Driven by air at 4.5 to 7 bar on either side, the piston of a tool changer's lock moves a steel cam through 20.5 mm in an 80 mm cylinder. In its outer position, with heights from the mating face, it rests on a fixed tower 65 mm across that ends at 23 mm and has a 36.3 mm bore; its lower end enters the cam's 36 mm socket, from −5.5 to −17.5 mm, whose corner has a 0.8 mm radius and whose floor has three 5.5 mm screw holes and, midway between two of them, a 4.2 mm dowel hole, all on a 26.4 mm circle; a 25 mm spring, 56 mm long there and pushing with 95 to 195 N, ends at 55 mm; the cover stops the stroke at 49 mm. Two inductive switches in the cylinder wall, at 18.5 and 47 mm, must see metal from 2.6 to 6 mm of stroke and from 19.8 mm on, and no seal may cross their 4.5 mm holes. The yearly need is 1,200.

Piston and rod are one piece of 7075, roughed, milled, then finished in one chucking so that rim and rod run true. It is hard anodised and the rod honed for its seal.

The edges are set by the switches. The skirt starts at 18.5 − 6 = 12.5 mm and the guide ring's groove at 18.5 − 2.6 = 15.9 mm, so the lower switch sees only the band between. The rim ends at 47 − 19.8 = 27.2 mm for the upper one.

The O-ring sits at 22.5 mm and travels to 43 mm, between the two holes. A split plastic ring carries the piston; its own 79.6 mm rim touches nothing.

The skirt, 67 mm inside, passes over the tower and saves height. The spring sits in a 26 mm pocket 29.5 mm deep, which leaves a 5 mm wall in the rod. Three M5 threads and a 4 mm dowel hole in the rod's end take the cam. The end's chamfer takes 1 mm off the radius, so that the end rests on the socket's floor: with 0.6 mm its edge would land on the 0.8 mm corner, about 0.02 mm short of the floor, and the screws could loosen as it beds in. The chamfer is 3 mm long, a slope of 18 degrees, to spare the rod's seal when the piston goes in.

The part in build123d (millimetres):

```python
"""Piston."""

from functools import cache
from math import cos, radians, sin, tan
from build123d import *

EDGE = 0.5  # lead-ins and broken edges
MOUTH = 0.3  # chamfer at small holes
DRILL_POINT = 140
REAM_STOCK, CHIP_ROOM = 0.2, 1  # a reamed hole is drilled so much smaller and deeper
M5 = (5, 0.8, 4.2)
GLAND_TOP = 23
CAM_TIP_Z = -26.5
CAM_RECESS_L = 6
CAM_HOLE_D, CAM_WEB = 12, 3
CAM_SCREW_R, CAM_SCREW_COUNT = 13.2, 3
CAM_THREAD_L = 10.5
CAM_DRILL_L = 13
CAM_DOWEL_D = 4
CAM_DOWEL_DEPTH = 7.2
CAM_DOWEL_ANGLE = -60
BORE_D, ROD_D, STROKE = 80, 36, 20.5
LOCKED_WINDOW, UNLOCKED_FROM = (2.6, 6), 19.8  # strokes at which the piston's edges pass the sensors' axes
ROD_PLAY = 0.06
PISTON_D, PISTON_TOP, CROWN_D, SKIRT_BORE, PISTON_ROOT = 79.6, 28.5, 72, 67, 1
GUIDE_T = 2.5
GUIDE_GROOVE_W = 4.15
ROD_HOLE_L, ROD_LEAD = 8, (1, 3)  # the lead (radial, axial) clears the 0.8 mm corner of the cam's socket and spares the rod's seal
SPRING_POCKET_D = 26
SPRING_FOOT = -1
PISTON_GROOVE = (2.2, 3.15)
SENSOR_HEIGHTS = (18.5, 47)
PISTON_RING_Z = (sum(SENSOR_HEIGHTS) - STROKE) / 2  # the ring runs between the sensors' holes
PISTON_BOTTOM, GUIDE_BOTTOM = (SENSOR_HEIGHTS[0] - stroke for stroke in LOCKED_WINDOW[::-1])  # edges of the band that the lower sensor sees
RIM_TOP = SENSOR_HEIGHTS[1] - UNLOCKED_FROM  # the edge that the upper sensor sees
GUIDE_Z = GUIDE_BOTTOM + GUIDE_GROOVE_W / 2
CAM_FLOOR = CAM_TIP_Z + CAM_RECESS_L
ROD_END = CAM_FLOOR + CAM_WEB


def polar(r, angle):
    return r * cos(radians(angle)), r * sin(radians(angle))


def ring_of(r, count, start=0):
    return [polar(r, start + k * 360 / count) for k in range(count)]


def from_below(points, z=0):
    return [Plane((x, y, z), z_dir=(0, 0, -1)) for x, y in points]


def from_above(points, z=0):
    return [Plane.XY.offset(z).shift_origin((x, y, z)) for x, y in points]


def section(points, rounds=()):
    """Half section through the axis from (r, z) corners; rounds lists (corner, radius)."""
    with BuildSketch(Plane.XZ) as half:
        with BuildLine():
            Polyline(*points, close=True)
        make_face()
        for corner, radius in rounds:
            fillet(half.vertices().sort_by_distance((*corner, 0))[0], radius)
    return half.sketch


def hole(*steps, mouth=MOUTH, point=False):
    """A stepped hole down from z = 0: (diameter, depth) steps, a chamfered mouth and perhaps the drill's point."""
    r = steps[0][0] / 2
    corners, top = [(0, 0), (r + mouth, 0)] if mouth else [(0, 0)], -mouth
    for d, depth in steps:
        corners += [(d / 2, top), (d / 2, -depth)]
        top = -depth
    corners.append((0, top - point * steps[-1][0] / 2 / tan(radians(DRILL_POINT / 2))))
    with BuildPart() as cutter:
        revolve(section(corners), Axis.Z)
    return cutter.part


def tapped(thread, length, drilled, mouth=MOUTH):
    return hole((thread[0], length), (thread[2], drilled), mouth=mouth, point=True)


def dowel_hole(d, length):
    return hole((d, length), (d - REAM_STOCK, length + CHIP_ROOM), point=True)


def cut(cutter, planes):
    with Locations(*planes):
        add(cutter, mode=Mode.SUBTRACT)


CAM_SCREWS = ring_of(CAM_SCREW_R, CAM_SCREW_COUNT)
CAM_DOWEL = polar(CAM_SCREW_R, CAM_DOWEL_ANGLE)


def groove(r, depth, z, width):
    """Corners of a groove in a face of radius r, going up; a negative depth goes inward."""
    return [(r, z - width / 2), (r + depth, z - width / 2), (r + depth, z + width / 2), (r, z + width / 2)]


PISTON_RIM = [
    (PISTON_D / 2 - MOUTH, PISTON_BOTTOM), (PISTON_D / 2, PISTON_BOTTOM + MOUTH), (PISTON_D / 2, RIM_TOP - MOUTH), (PISTON_D / 2 - MOUTH, RIM_TOP),
    (CROWN_D / 2, RIM_TOP), (CROWN_D / 2, PISTON_TOP - MOUTH), (CROWN_D / 2 - MOUTH, PISTON_TOP),
]


@cache
def make_piston():
    """Its skirt passes over the fixed tower, which ends at GLAND_TOP; the skirt's lowest part is the band that the lower sensor sees."""
    rod, skirt, gap = (ROD_D - ROD_PLAY) / 2, SKIRT_BORE / 2, (BORE_D - PISTON_D) / 2
    guide = groove(PISTON_D / 2, gap - GUIDE_T, GUIDE_Z, GUIDE_GROOVE_W)
    ring = groove(PISTON_D / 2, gap - PISTON_GROOVE[0], PISTON_RING_Z, PISTON_GROOVE[1])
    with BuildPart() as piston:
        revolve(section([
            (0, ROD_END), (rod - ROD_LEAD[0], ROD_END), (rod, ROD_END + ROD_LEAD[1]), (rod, GLAND_TOP),
            (skirt, GLAND_TOP), (skirt, PISTON_BOTTOM + MOUTH), (skirt + MOUTH, PISTON_BOTTOM),
            *PISTON_RIM[:2], *guide, *ring, *PISTON_RIM[2:], (0, PISTON_TOP),
        ], [((r, GLAND_TOP), PISTON_ROOT) for r in (rod, skirt)]), Axis.Z)
        cut(hole((SPRING_POCKET_D, PISTON_TOP - SPRING_FOOT), mouth=EDGE), from_above([(0, 0)], PISTON_TOP))
        cut(hole((CAM_HOLE_D, ROD_HOLE_L), point=True), from_below([(0, 0)], ROD_END))
        cut(tapped(M5, CAM_THREAD_L, CAM_DRILL_L), from_below(CAM_SCREWS, ROD_END))
        cut(dowel_hole(CAM_DOWEL_D, CAM_DOWEL_DEPTH), from_below([CAM_DOWEL], ROD_END))
    return piston.part


result = make_piston()
```
